- Closes the connector box at a welding robot's foot and carries everything electrical in it, so that the box is serviced by drawing the lid out.
- Box face: 200 × 135 mm, window 176 × 107, six M4 nuts at x = 0 and ±65, y = ±60.5 from the middle. Seen from outside on the robot, x runs to the left and y down. A foam gasket lies between, held to 2 mm by spacers.
- Outside: a power socket (48 body, 57 square flange, M4 on a 44.5 square) and a signal socket (40 body, 52 square flange, M4 on a 40 square).
- Inside: a board 48 × 60 (M3 at 40 × 52), a battery tray 54 × 41 (two M3, 34 apart) and an earth screw, M4.
- Dust and spatter, IP54. Nothing may need a loose nut behind the lid.
- 400 a year.

With no loose nuts allowed, the lid itself must hold the threads, and that sets its thickness. At 4 mm an M4 has nearly six turns and an M3 eight. Steel S235 keeps those threads through repeated service and takes the earth screw directly. The blank is flat, so it needs only laser cutting and tapping before paint. For the paint, the tapped holes are plugged and a spot 12 mm across is masked round the earth screw on the inside: its terminal must lie on bare steel, or the lid isn't surely earthed.

The outline is 204 × 139, 2 mm over the box all round, which covers the gasket's edge. The power socket sits at x = 55 and the signal socket at x = −5, with 5.5 mm between their flanges. Their bores are 1 mm over the bodies. That leaves the right side for the electronics: the board at (−60, 19) and the battery above it at (−58, −32), both inside the window's outline so that they pass through it. The earth screw goes to (25, −42), clear of the sockets' flanges.

The model, in FreeCAD:

```python
"""Box lid."""

import FreeCAD as App
import Part
from FreeCAD import Vector

CLEAR = {4: 4.5}  # ISO 273 medium


def grid(dx, dy):
    return sorted({(i * dx / 2 + 0.0, j * dy / 2 + 0.0) for i in (-1, 1) for j in (-1, 1)})


def around(at, spots):
    return [(at[0] + u, at[1] + v) for u, v in spots]


BOX_WIDTH = 200
BOX_HEIGHT = 135
LID_SHEET, LID_MARGIN = 4, 2
LID_SPOTS = [*grid(130, 121), *grid(0, 121)]
# Sockets: (centre, diameter, screw spacing)
POWER_SOCKET = ((55, 0), 48, 44.5)  # MIL-DTL-5015 shell 32
SIGNAL_SOCKET = ((-5, 0), 40, 40)  # shell 28: neither plug goes on the other's socket
SOCKETS = (POWER_SOCKET, SIGNAL_SOCKET)
BOARD_AT = (-60, 19)
BOARD_SPOTS = grid(40, 52)
BATTERY_AT = (-58, -32)
BATTERY_SPOTS = grid(0, 34)
# Tapped through holes: (spots, thread's major diameter)
LID_HOLES = {
    "sockets": ([spot for at, d, screws in SOCKETS for spot in around(at, grid(screws, screws))], 4),
    "board": (around(BOARD_AT, BOARD_SPOTS), 3),
    "battery": (around(BATTERY_AT, BATTERY_SPOTS), 3),
    "earth": ([(25, -42)], 4),
}


def drill(spots, d):
    """Tools for through holes in the lid. Threads stand at their major diameter."""
    return [Part.makeCylinder(d / 2, LID_SHEET + 2, Vector(x, y, -1)) for x, y in spots]


length, width = BOX_WIDTH + 2 * LID_MARGIN, BOX_HEIGHT + 2 * LID_MARGIN
sheet = Part.makeBox(length, width, LID_SHEET, Vector(-length / 2, -width / 2, 0))
sheet = sheet.makeFillet(3, [e for e in sheet.Edges if e.BoundBox.ZLength > LID_SHEET / 2])

tools = drill(LID_SPOTS, CLEAR[4])
for at, d, screws in SOCKETS:
    tools += drill([at], d + 1)
for spots, d in LID_HOLES.values():
    tools += drill(spots, d)

result = sheet.cut(tools)
Part.show(result)
```
